Each road wheel of a small tracked vehicle hangs on a trailing arm. This part is the arm's pivot barrel. Datum: middle of the arm plate's thickness, on the pivot axis.

- Arm: steel plate 12.7 mm thick with a 30 mm bore, joined to the barrel for good.
- Two flanged plastic bushes, 20 x 23 mm, go in from the ends, 20 mm deep. Their flanges are 30 mm across and 1.5 mm thick.
- The bushes turn on a fixed 20 mm sleeve.
- Frame plates stand at 48 mm to each side; the arm must swing freely between them, with little side play.
- Worst load: 1,600 N upward on one half of the twin wheel, 44 mm off the arm's middle and 95 mm behind the pivot. A spring 80 mm behind the pivot pushes back.
- Mud and water.
- 600 a year.

The off-centre wheel load twists the barrel with 1,600 × 44 = 70 N m. The spring leaves 300 N on the pivot. With 72 mm between the bushes' middles, the worse one takes 970 + 150 N, or 2.8 MPa on its 20 x 20 mm. Long spacing spares them, so the barrel fills the gap: 92.4 mm long, which with both flanges leaves 0.3 mm of play at each end.

It must weld to the arm, so it is S235, turned from tube. The bore is 23 mm right through. One half is 29.94 mm outside and slides through the arm's 30 mm bore; the other is 31.7 mm. The step between them lies at the arm's face, so the arm stops there and sits in the middle without a gauge before it is welded. The thinner half sees about 20 MPa there. Both ends are chamfered so that the bushes start straight. The bore is masked when the welded arm is coated.

The model, in CadQuery:

```python
"""Arm tube."""

import cadquery as cq

T13 = 12.7
CARRIER_HALF, ARM_TUBE_D = 48, 30

ARM_TUBE_HALF = CARRIER_HALF - 1.8  # leaves the bushes' flanges 0.3 of end play

r, h = ARM_TUBE_D / 2, ARM_TUBE_HALF
tube = (
    cq.Workplane("XZ")
    .polyline([
        (11.5, -h + 0.5), (11.5 + 0.5, -h),
        (r - 0.03 - 0.8, -h), (r - 0.03, -h + 0.8),
        (r - 0.03, T13 / 2), (r + 0.85, T13 / 2),
        (r + 0.85, h - 0.4), (r + 0.85 - 0.4, h),
        (11.5 + 0.5, h), (11.5, h - 0.5),
    ])
    .close()
    .revolve(360, (0, 0, 0), (0, 1, 0))
)

result = tube
```
